- Carries the tipping bed of a small truck on a servo and swings with it through 80°.
- Datum: the tipping axis at mid-span; x along it, y up the bed's slope, z square to the slope, mm.
- At one end is the servo's horn, at the other a free idler. Their faces look outward and stand 50.8 apart, and the idler can slide 0.3 inward.
- Each has a raised pilot, 10 across and 2 high, and eight M2.5 threads on a 22 circle, the first on the y axis. Both are already in place when this part goes on.
- The bed's underside lies at z 24.5. Its four M2.5 screws come from above on a 22 circle round y 18, first at -22.5° from x.
- The servo's body sweeps a radius of 20.5 round the axis on the bed's side.
- Torque up to 3.3 N m, all from the horn. 20 a year.

Two discs that face outward and a flat seat between them call for a U: one web and two cheeks. I bend it from 1.9 mm aluminium 5052-H32, laser cut and black anodised.

The discs are already mounted, and their pilots would stop closed holes from going on. So each cheek has a slot 10.2 mm wide, open at the bottom, and the bracket slides on over both pilots. Four 2.9 mm holes, all clear of the slot, match four of the eight threads. The idler's 0.3 mm of slide takes up the scatter of the bends.

The horn's cheek alone feels the torque. Counting only 30 mm of its width at the axis, less the slot and two screw holes, 3,300 N mm gives about 18 MPa there.

The web runs from 15 mm below the axis to 35 mm above it and carries self-clinching nuts for the bed. Their lower faces lie at z 21.1, outside the servo's sweep. The cheeks taper to a skirt 8 mm deep at the upper end.

CAD program (OpenSCAD, mm):

```openscad
// Tipping bracket. A U over the servo's horn and idler; its origin lies on the tipping axis.

$fn = 96;
eps = 0.01;

T = 1.9;  // the stock sheet nearest to 2 mm
BEND_R = T;  // inside radius
M25_CLEAR = 2.9;
CLINCH_HOLE = 4.2;
PCD = 22;  // bolt circle of horn, idler and bed screws
PCD_TURN = -22.5;  // the turn is that of the bed screws
SERVO_D = 44;
HORN_H = 2.5;
BOSS_D = 10;
IDLER_LIP = 1.5;
YOKE_H = 24.5;
YOKE_R = 15;
YOKE_REAR = 35;
YOKE_SKIRT = 8;
YOKE_HOLES = 18;
IDLER_FLOAT = 0.3;  // the bearing slides on its stub to the bracket's width as bent
YOKE_IN = SERVO_D + 2 * HORN_H + IDLER_LIP + IDLER_FLOAT;
YOKE_SLOT = BOSS_D + 0.2;  // the cheeks slide on over the pilots of horn and idler

function circle_of(count, turn, centre = [0, 0], d = PCD) =
    [for (k = [0 : count - 1])
        let (a = turn + k * 360 / count)
        centre + d / 2 * [cos(a), sin(a)]];

CHEEK_HOLES = [for (k = [0, 1, 3, 4]) circle_of(8, 0)[k]];  // four of the horn's eight, all clear of the slot
YOKE_WEB_HOLES = circle_of(4, PCD_TURN, [0, YOKE_HOLES]);

width = YOKE_IN + 2 * T;

// A closed ring of sheet with these outer sizes; a bent piece is a part of it.
module bent_section(width, height) {
    core = [width - 2 * (BEND_R + T), height - 2 * (BEND_R + T)];
    difference() {
        offset(r = BEND_R + T) square(core, center = true);
        offset(r = BEND_R) square(core, center = true);
    }
}

// Side view of the bracket: y to the right, z up.
module cheek() {
    difference() {
        hull() {
            circle(YOKE_R);
            polygon([
                [-YOKE_R, 0],
                [-YOKE_R, YOKE_H],
                [YOKE_REAR, YOKE_H],
                [YOKE_REAR, YOKE_H - YOKE_SKIRT]
            ]);
        }
        hull()
            for (y = [0, -2 * YOKE_R])
                translate([0, y]) circle(d = YOKE_SLOT);
        for (p = CHEEK_HOLES)
            translate(p) circle(d = M25_CLEAR);
    }
}

module yoke() {
    difference() {
        intersection() {
            rotate([90, 0, 0])
                linear_extrude(4 * YOKE_REAR, center = true)
                    bent_section(width, 2 * YOKE_H);
            rotate([90, 0, 90])
                linear_extrude(2 * width, center = true)
                    cheek();
        }
        for (p = YOKE_WEB_HOLES)
            translate([p.x, p.y, YOKE_H - T - eps])
                cylinder(d = CLINCH_HOLE, h = T + 2 * eps);
    }
}

yoke();
```
